Light from lasers on a circuit board has to turn into fibres lying along it, and at the same time fibre light has to reach photodiodes. One piece does both and keeps dust off the chips. Datum: board top z 0, centre x 0, ferrule's front face y 0, chips at negative y.

- Eight light spots: x ±0.625, ±0.875, ±1.125, ±1.375; y -3.2, z 0.2; 850 nm.
- Eight fibre ends: same x, y 0, z 1.55.
- Ferrule: face 6.4 x 2.5, two 0.7 holes at x ±2.3, z 1.55.
- Chips: 3.6 x 2 x 0.2 at x ±2.1, y -4.5; bond wires reach x ±3.9, y -5.95.
- A clip presses the front at y -7.6 with up to 11 N, through legs with a 3.4 gap; its bar passes at z 3.6.
- Shell: 11.4 wide inside, ceiling z 4.45.
- About 85 °C.
- 100,000 a year.

Sixteen lenses and a mirror in one piece mean injection moulding on polished inserts. PPSU stands the heat and passes 850 nm. At an index of 1.64 it reflects totally beyond 38°, so the 45° face works bare.

Lenses of 0.24 mm fit the 0.25 mm pitch. One row, 0.4 mm above the spots, makes the beams parallel. The second, 0.5 mm inside the ferrule's seat, focuses them on the fibre ends. Incoming light takes the same way back. Its port is sunk so that the ferrule can't touch the lenses.

Two 0.69 mm posts enter the ferrule's holes. One is round; the other is a diamond, slim across the width, so a small pitch error can't jam it.

A room of 8.6 x 5 mm underneath clears chips and wires. The block is 10.6 mm wide at its foot and 7.4 mm higher up. A 3.2 mm rib in front sits in the clip's fork and centres it.

CAD program (CadQuery, mm):

```python
"""Lens block. It covers chips, arrays and bond wires. One row of lenses collimates the beams over the arrays,
the pocket's 45 degree face turns them, and a second row focuses them into the fibres.
The origin is not the brief's datum: here the board's top is at z -1, and the ferrule's front face at y 33."""

from math import radians, sqrt, tan
import cadquery as cq

HALF_H = 8.5 / 2
CARD_T = 1
CARD_Z = 2.25 - HALF_H
CARD_TOP = CARD_Z + CARD_T
PLAY = 0.1
DRAFT = 1
DIE_Y = 28.5
DIE_L = 2
DIE_H = 0.2
ARRAY_X = 1
ARRAY_L = 0.4
ARRAY_GAP = 0.1
ARRAY_Y = DIE_Y + DIE_L / 2 + ARRAY_GAP + ARRAY_L / 2
PAD_Y = 29
LENS_W, LENS_Y, LENS_END, PORCH_Z, TOWER_W, TOWER_Y, LENS_TOP = 10.6, 25.4, 33, 1.1, 7.4, 27.2, 2.6
CHANNELS = [side * (ARRAY_X + 0.25 * (k - 1.5)) for side in (1, -1) for k in range(4)]  # MT positions 1 to 4 and 9 to 12
INDEX, MICRO_D, ARRAY_FOCUS, FIBRE_FOCUS = 1.64, 0.24, 0.4, 0.5
WINDOW_W, WINDOW_L, MIRROR_W, PORT_W, PORT_H = 8.6, 5, 4.6, 3.4, 0.8
MT_PIN = 0.7
MT_PITCH = 4.6
MT_COLLAR, MT_PIN_L, GUIDE_D, DIAMOND_W = (7, 2, 3), 1.5, MT_PIN - 0.01, 0.5
BEAM_Z = CARD_TOP + MT_COLLAR[2] / 2 + PLAY / 2  # the board backs the ferrule's collar, so that it can't tip on the posts
FORK_W = 3.4
POCKET_DRAFT = 3


def sag(focus, r):
    """How far a micro-lens falls back at that radius: a hyperboloid, which collimates the whole cone from its focus."""
    radius = focus * (INDEX - 1)
    return r ** 2 / (radius + sqrt(radius ** 2 + (INDEX ** 2 - 1) * r ** 2))


def micro_lens(focus):
    """A lens on the z axis, with its focus at the origin."""
    curve = [(r, focus + sag(focus, r)) for r in (MICRO_D / 2 * k / 4 for k in range(5))]
    return (
        cq.Workplane("XZ")
        .moveTo(*curve[0])
        .spline(curve[1:], includeCurrent=True)
        .lineTo(MICRO_D / 2, focus + PLAY)
        .lineTo(0, focus + PLAY)
        .close()
        .revolve(360, (0, 0, 0), (0, 1, 0))
        .val()
    )


rise, array_top = LENS_TOP - BEAM_Z, CARD_TOP + DIE_H
array_rim, fibre_rim = (focus + sag(focus, MICRO_D / 2) for focus in (ARRAY_FOCUS, FIBRE_FOCUS))

lens = (
    cq.Workplane("XY", origin=(0, LENS_END, CARD_TOP))
    .rect(LENS_W, 2 * (LENS_END - LENS_Y))
    .extrude(PORCH_Z - CARD_TOP, taper=DRAFT)
    .faces(">Z").edges("<Y").chamfer(0.5)
)
tower = (
    cq.Workplane("XY", origin=(0, LENS_END, PORCH_Z))
    .rect(TOWER_W, 2 * (LENS_END - TOWER_Y))
    .extrude(LENS_TOP - PORCH_Z, taper=DRAFT)
)
tower_foot = cq.selectors.BoxSelector(
    (-TOWER_W / 2 - 0.2, TOWER_Y - 0.2, PORCH_Z - 0.1),
    (TOWER_W / 2 + 0.2, 2 * LENS_END - TOWER_Y + 0.2, PORCH_Z + 0.1),
    boundingbox=True,
)
lens = lens.union(tower).edges(tower_foot).fillet(0.4)

seat = cq.Workplane("XZ", origin=(0, LENS_END, 0))
lens = lens.cut(seat.rect(20, 20).extrude(-10))  # the ferrule's seat is square to the beams

# rib in the clip's fork
rib = (
    cq.Workplane("XY", origin=(0, LENS_Y - 0.8, CARD_TOP))
    .box(FORK_W - 2 * PLAY, 0.8 + PLAY, BEAM_Z - CARD_TOP, centered=(True, False, False))
)
lens = lens.union(rib)

# room for the dies
window_h = array_top + array_rim - CARD_TOP
flare = window_h * tan(radians(POCKET_DRAFT))
window_plan = cq.Sketch().rect(WINDOW_W + 2 * flare, WINDOW_L + 2 * flare).vertices().fillet(0.6 + flare)
window = (
    cq.Workplane("XY", origin=(0, PAD_Y, CARD_TOP))
    .placeSketch(window_plan)
    .extrude(window_h, taper=POCKET_DRAFT)
    .faces(">Z").edges().fillet(0.2)
)
lens = lens.cut(window)

# mirror pocket
mirror_pocket = (
    cq.Workplane("YZ")
    .polyline([(ARRAY_Y + rise, LENS_TOP), (ARRAY_Y - 0.3, BEAM_Z - 0.3), (ARRAY_Y - 1.3, BEAM_Z - 0.3), (ARRAY_Y - 1.4, LENS_TOP)])
    .close()
    .extrude(MIRROR_W / 2, both=True)
    .edges("not >Z").fillet(0.3)
)
lens = lens.cut(mirror_pocket)

# port in the seat
port = (
    cq.Workplane("XZ", origin=(0, LENS_END, BEAM_Z))
    .rect(PORT_W, PORT_H)
    .extrude(fibre_rim)
    .edges("|Y").fillet(0.2)
)
lens = lens.cut(port)

array_lens, fibre_lens = micro_lens(ARRAY_FOCUS), micro_lens(FIBRE_FOCUS)
array_row = (
    cq.Workplane("XY", origin=(0, ARRAY_Y, array_top))
    .pushPoints([(x, 0) for x in CHANNELS])
    .eachpoint(lambda loc: array_lens.moved(loc), True)
)
fibre_row = (
    cq.Workplane("XZ", origin=(0, LENS_END, BEAM_Z))
    .pushPoints([(x, 0) for x in CHANNELS])
    .eachpoint(lambda loc: fibre_lens.moved(loc), True)
)
lens = lens.union(array_row).union(fibre_row)

# guide posts for the MT ferrule: a diamond pin, and a round one
diamond = (
    cq.Workplane("XZ", origin=(MT_PITCH / 2, LENS_END, BEAM_Z))
    .polyline([(DIAMOND_W / 2, 0), (0, DIAMOND_W), (-DIAMOND_W / 2, 0), (0, -DIAMOND_W)])
    .close()
    .extrude(-MT_PIN_L)
)
diamond_pin = (
    cq.Workplane("XZ", origin=(MT_PITCH / 2, LENS_END, BEAM_Z))
    .circle(GUIDE_D / 2)
    .extrude(-MT_PIN_L)
    .intersect(diamond)
)
round_pin = (
    cq.Workplane("XZ", origin=(-MT_PITCH / 2, LENS_END, BEAM_Z))
    .circle(GUIDE_D / 2)
    .extrude(-MT_PIN_L)
)
lens = lens.union(diamond_pin).union(round_pin).edges(">Y").chamfer(0.08)

result = lens
```
